A palletizing robot stands on a square steel column, which is welded to a sole plate and bolted to a base. We need a brace for the corner between column and sole plate, one on each side of the column.

- Column: 203.2 mm square, 7.9 mm wall, corner radius 16 mm, upright in the middle of the plate.
- Sole plate: 340 mm square, 19 mm thick, so 68 mm of it shows beside each face.
- Bolts, from the column's axis: M12 at 140 mm out, in the middle of each side and at the corners, with 24 mm washers. A socket must reach them.
- A weld runs all round the column's foot.
- A hard stop bends the column with 2,700 N m in any direction. Over its width that is 13 kN of pull at one face, shared by weld and brace.
- Dry hall.
- 800 a year.

The brace has to stiffen the column's foot without getting in the way of the bolts or the weld. It is a flat piece of 9.53 mm S235, laser cut: it welds readily to its neighbours and needs no other operation.

It stands 180 mm up the column and 62 mm out along the plate, which leaves 6 mm of plate beyond its toe for the weld. The inner corner is cut off by 12 mm, so it clears the weld round the column's foot. Toe and top end in 15 mm flats instead of points, which would burn away in welding.

The corner cut leaves 50 mm of foot. If the brace took all 13 kN there, the mean stress would be 13,300/(50 x 9.53) = 28 MPa, low for this steel. It fits between the middle bolt and the corner one with room for a socket: its faces stand 55.5 and 65 mm from the middle of the column's side, which leaves 43 mm to the middle bolt's washer and 63 mm to the corner one's.

The model, in OpenSCAD:

```openscad
// Gusset, lying flat. The origin is where the column's face meets the sole plate; x runs out along the plate, y up the column.

$fn = 96;

GUSSET_W = 62;
GUSSET_H = 180;
GUSSET_T = 9.53;
CHAMFER = 12;
TOE_H = 15;
TOP_W = 15;

module gusset() {
    linear_extrude(GUSSET_T)
        polygon([
            [0, CHAMFER],
            [CHAMFER, 0],
            [GUSSET_W, 0],
            [GUSSET_W, TOE_H],
            [TOP_W, GUSSET_H],
            [0, GUSSET_H]
        ]);
}

gusset();
```
